This is the frame between the two covers of a 9 g servo. It locates everything that turns. Positions are from the body's centre, heights from the servo's underside, in mm.
- Covers of 22.7 × 12.2 meet it at heights 5.0 and 15.9. Four 1 mm screws pass through at 19.9 × 9.3. Both seams have a lip 0.5 high, set in 0.5 from the outside: the bottom cover's enters the frame, and the frame's enters the top cover.
- Motor at x = 6.2, shaft up: 10 round, 8 over flats that face ±x, 12 long, top face at 14.85, bush 4.0.
- Potentiometer at x = -5.4: 9 wide, top face at 14.85, bush 2.8 × 0.5. Its two hooks, 2.4 wide, catch 1.15 above that face.
- Its 1.2 shaft needs a bearing here, which also takes a 30 N push from gear 2 (underside at 17.3).
- Gear pin 1.2 × 12 stands at x = 0.6 from height 14.1; gear 1's underside is at 16.1, and its wheel is 9.6 across.
- The board's upper face lies at 6.45.
- 500,000 a year; the pin's axis true within a zone 0.085 across, the motor's and the potentiometer's within 0.095.

The axes must stay in zones less than 0.1 mm across, so I mould the frame in ABS: it shrinks by about 0.5 %, or 0.03 mm between two axes 6 mm apart. One deck, 1.05 mm thick, carries all three seats, which leaves 0.1 mm of play under the hooks.

The pin presses 1.95 mm deep into a 1.18 mm blind hole. The potentiometer shaft runs in a 1.23 mm bore whose boss rises to 0.05 mm under gear 2 and takes the push. Bush seats are 0.03 mm tight, with lead-ins.

The motor's flats lie between a hanging partition and two round ribs on the end wall, which stay upright where the wall has draft. Three pairs of ribs end at the board's height, and two of them also grip the potentiometer's flanks.

Each long screw hole is formed by two core pins that meet halfway, so it is narrowest there, at 1.10 mm.

The model, in build123d:

```python
"""Middle case."""

import math
from collections import namedtuple
from build123d import *

CASE_L, CASE_W, CASE_R = 22.7, 12.2, 0.7
WALL = 1.05
DRAFT = 0.5
ROUND_DRAFT = 0.6
LOWER_SEAM_Z = 5.0
UPPER_SEAM_Z = 15.9
MIDDLE_Z = (LOWER_SEAM_Z + UPPER_SEAM_Z) / 2
DECK_Z = UPPER_SEAM_Z - WALL
LIP_INSET, LIP_H = 0.5, 0.5  # stepped lip at both seams
FIT, END_FLOAT = 0.05, 0.15  # play a side at lips and pockets, and play along the axes
PRESS = 0.03
LEAD_IN = 0.2  # chamfer at the mouths of seats
RIB_W = 0.7
SCREW_PITCH_X, SCREW_PITCH_Y = 19.9, 9.3
SCREW_CLEAR_D = 1.15
CORE_PIN_TAPER = 0.06  # on the radius
COLUMN_R = 1.45
Stage = namedtuple("Stage", "pinion wheel module angle centres shift pinion_tip_d wheel_tip_d backlash")
CENTRES = 6.0
STAGES = [
    Stage(9, 47, 0.2, 20, 5.6, 0.5, 2.36, 9.6, 0.05),
    Stage(7, 28, 0.35, 28, CENTRES, 0.55, 3.38, 9.96, 0.05),
    Stage(7, 27, 0.35, 27, CENTRES, 0.55, 3.4, 10.0, 0.03),
    Stage(8, 26, 0.35, 28, CENTRES, 0.35, 3.66, 9.7, 0.02),
]
WHEEL_ROOM = 0.15
OUTPUT_X = -5.4
PIN_X = OUTPUT_X + CENTRES
MOTOR_X = PIN_X + STAGES[0].centres
GEAR_Z = [16.1, 17.3, 18.55, 20.6]  # undersides of gears 1, 2, 3 and the output gear; with all end float taken up the wheels stay 0.15 apart
THRUST_GAP = END_FLOAT / 3  # under, between and over the two gears of each axis
RUN = 0.03
PIN_D = 1.2
PIN_PRESS = 0.02
PIN_Z = 14.1
PIN_BOSS_D = 2.8
THRUST_BOSS_D = 3.6  # on the deck under gear 2
MOTOR_D = 10.0
MOTOR_FLATS = 8.0
MOTOR_BUSH_D = 4.0
PARTITION_Z, PARTITION_T = 11.5, 1.1  # wall beside the motor
MOTOR_RIB_PITCH, MOTOR_RIB_Z = 4.5, 6.6  # two round ribs inside the end wall, which take up its draft
POT_D = 9.0
POT_BUSH_D = 2.8
POT_BUSH_H = 0.5
POT_SHAFT_D = 1.2
POT_SEAT_Z = DECK_Z + POT_BUSH_H + 2 * FIT  # floor of the seat for its bush
HOOK_W = 2.4
HOOK_T = 0.7
HOOK_GAP = 0.45
POT_RIB_X, RIB_BITE = (-3.5, -1.5, -7.2), 0.04  # three pairs of ribs seat the board; the first two also grip the potentiometer's flanks
BOARD_T = 0.8
BOARD_Z = LOWER_SEAM_Z + LIP_H + END_FLOAT
BOARD_TOP_Z = BOARD_Z + BOARD_T
UP = (Align.CENTER, Align.CENTER, Align.MIN)
DOWN = (Align.CENTER, Align.CENTER, Align.MAX)
ROUND_SLOPE = math.tan(math.radians(ROUND_DRAFT))
SCREW_PLACES = [(i * SCREW_PITCH_X / 2, j * SCREW_PITCH_Y / 2) for i in (-1, 1) for j in (-1, 1)]


def level(z):
    return Plane.XY.offset(z)


def case_outline(z, inset=0.0):
    with BuildSketch(level(z)) as outline:
        RectangleRounded(CASE_L - 2 * inset, CASE_W - 2 * inset, CASE_R - inset)
    return outline.sketch


def room_outline(z, inset=WALL, column=COLUMN_R):
    """The inside of the walls, less the four screw columns."""
    with BuildSketch(level(z)) as inside:
        Rectangle(CASE_L - 2 * inset, CASE_W - 2 * inset)
        with GridLocations(SCREW_PITCH_X + 2 * column, SCREW_PITCH_Y + 2 * column, 2, 2):
            RectangleRounded(4 * column, 4 * column, column, mode=Mode.SUBTRACT)
    return inside.sketch


def lip_outline(z):
    """Four tongues between the columns, which enter the rebate of the piece above."""
    with BuildSketch(level(z)) as lip:
        add(room_outline(0, LIP_INSET, COLUMN_R + FIT))
        Rectangle(CASE_L - 2 * WALL, CASE_W - 2 * WALL, mode=Mode.SUBTRACT)
    return lip.sketch


def tip_radius(stage, wheel):
    return (stage.wheel_tip_d if wheel else stage.pinion_tip_d) / 2


def room(seam_z, floor_z):
    """The hollow of a case piece, drafted from its open side."""
    with BuildPart() as hollow:
        extrude(room_outline(seam_z), floor_z - seam_z)
        draft(hollow.faces() - hollow.faces().filter_by(Plane.XY), level(seam_z), math.copysign(DRAFT, floor_z - seam_z))
    return hollow.part


def motor_pocket(z, play):
    """The round sides of the can, cut into the side walls and the two columns beside it."""
    with BuildSketch(level(z)) as pocket:
        with Locations((MOTOR_X, 0)):
            Circle(MOTOR_D / 2 + FIT / 2 + play)
            Rectangle(MOTOR_FLATS - 2 * FIT, 2 * MOTOR_D, mode=Mode.INTERSECT)
    return pocket.sketch


with BuildPart() as case:
    extrude(case_outline(LOWER_SEAM_Z), UPPER_SEAM_Z - LOWER_SEAM_Z, taper=DRAFT)
    add(room(LOWER_SEAM_Z, DECK_Z), mode=Mode.SUBTRACT)
    extrude(room_outline(LOWER_SEAM_Z, LIP_INSET - FIT), LIP_H + END_FLOAT, mode=Mode.SUBTRACT)
    extrude(lip_outline(UPPER_SEAM_Z), LIP_H)

    # Motor pocket: the flats of the can lie between a partition and two ribs on the end wall
    extrude(motor_pocket(LOWER_SEAM_Z, (DECK_Z - LOWER_SEAM_Z) * ROUND_SLOPE), DECK_Z - LOWER_SEAM_Z, taper=ROUND_DRAFT, mode=Mode.SUBTRACT)
    with BuildSketch(level(DECK_Z)):
        with Locations((MOTOR_X - MOTOR_FLATS / 2 - FIT / 2 - PARTITION_T / 2, 0)):
            Rectangle(PARTITION_T, CASE_W - WALL)
    extrude(amount=PARTITION_Z - DECK_Z, taper=DRAFT)
    with BuildSketch(level(DECK_Z)):
        with Locations((MOTOR_X + MOTOR_FLATS / 2 + RIB_W / 2, 0)):
            with GridLocations(0, MOTOR_RIB_PITCH, 1, 2):
                Circle(RIB_W / 2)
    extrude(amount=MOTOR_RIB_Z - DECK_Z)

    # Ribs beside the potentiometer; the board lies against their ends
    with BuildSketch(level(DECK_Z)):
        with Locations(*[(x, 0) for x in POT_RIB_X]):
            with GridLocations(0, POT_D - 2 * RIB_BITE + WALL, 1, 2):
                Rectangle(RIB_W, WALL)
    extrude(amount=BOARD_TOP_Z - DECK_Z, taper=DRAFT)

    # Windows for its hooks, which catch on top of the deck
    with BuildSketch(level(DECK_Z)):
        with Locations((OUTPUT_X, 0)):
            with GridLocations(0, POT_D + FIT - HOOK_T - HOOK_GAP, 1, 2):
                Rectangle(HOOK_W + 2 * END_FLOAT, HOOK_T + HOOK_GAP + FIT)
    extrude(amount=WALL, mode=Mode.SUBTRACT)

    # Boss for the gear pin
    boss_top = GEAR_Z[0] - THRUST_GAP
    with Locations((PIN_X, 0, PIN_Z - WALL)):
        Cylinder(PIN_BOSS_D / 2, boss_top - PIN_Z + WALL, align=UP)
    with Locations((PIN_X, 0, boss_top)):
        Cylinder((PIN_D - PIN_PRESS) / 2, boss_top - PIN_Z, align=DOWN, mode=Mode.SUBTRACT)
        Cone((PIN_D - PIN_PRESS) / 2, (PIN_D + LEAD_IN) / 2, LEAD_IN, align=DOWN, mode=Mode.SUBTRACT)

    # Lower bearing of the output: the potentiometer shaft runs in this boss, and a push on the spline ends on it, through gear 2
    with BuildSketch(level(UPPER_SEAM_Z)):
        with Locations((OUTPUT_X, 0)):
            Circle(THRUST_BOSS_D / 2)
        with Locations((PIN_X, 0)):
            Circle(tip_radius(STAGES[0], True) + WHEEL_ROOM, mode=Mode.SUBTRACT)
    extrude(amount=GEAR_Z[1] - THRUST_GAP - UPPER_SEAM_Z)
    with Locations((OUTPUT_X, 0, POT_SEAT_Z)):
        Cylinder((POT_SHAFT_D + RUN) / 2, GEAR_Z[1] - POT_SEAT_Z, align=UP, mode=Mode.SUBTRACT)
        Cone((POT_SHAFT_D + RUN) / 2 + LEAD_IN, (POT_SHAFT_D + RUN) / 2, LEAD_IN, align=UP, mode=Mode.SUBTRACT)

    # Seats in the deck for the bushes of motor and potentiometer
    for x, d, top_z in ((MOTOR_X, MOTOR_BUSH_D - PRESS, UPPER_SEAM_Z), (OUTPUT_X, POT_BUSH_D - PRESS, POT_SEAT_Z)):
        with Locations((x, 0, DECK_Z)):
            Cylinder(d / 2, top_z - DECK_Z, align=UP, mode=Mode.SUBTRACT)
            Cone(d / 2 + LEAD_IN, d / 2, LEAD_IN, align=UP, mode=Mode.SUBTRACT)

    # Screw holes, narrowest halfway, where the two core pins meet
    waist, mouth, half = SCREW_CLEAR_D / 2 - FIT / 2, SCREW_CLEAR_D / 2 - FIT / 2 + CORE_PIN_TAPER, MIDDLE_Z - LOWER_SEAM_Z
    with Locations(*[(x, y, MIDDLE_Z) for x, y in SCREW_PLACES]):
        Cone(waist, mouth, half, align=UP, mode=Mode.SUBTRACT)
        Cone(mouth, waist, half, align=DOWN, mode=Mode.SUBTRACT)

result = case.part
```
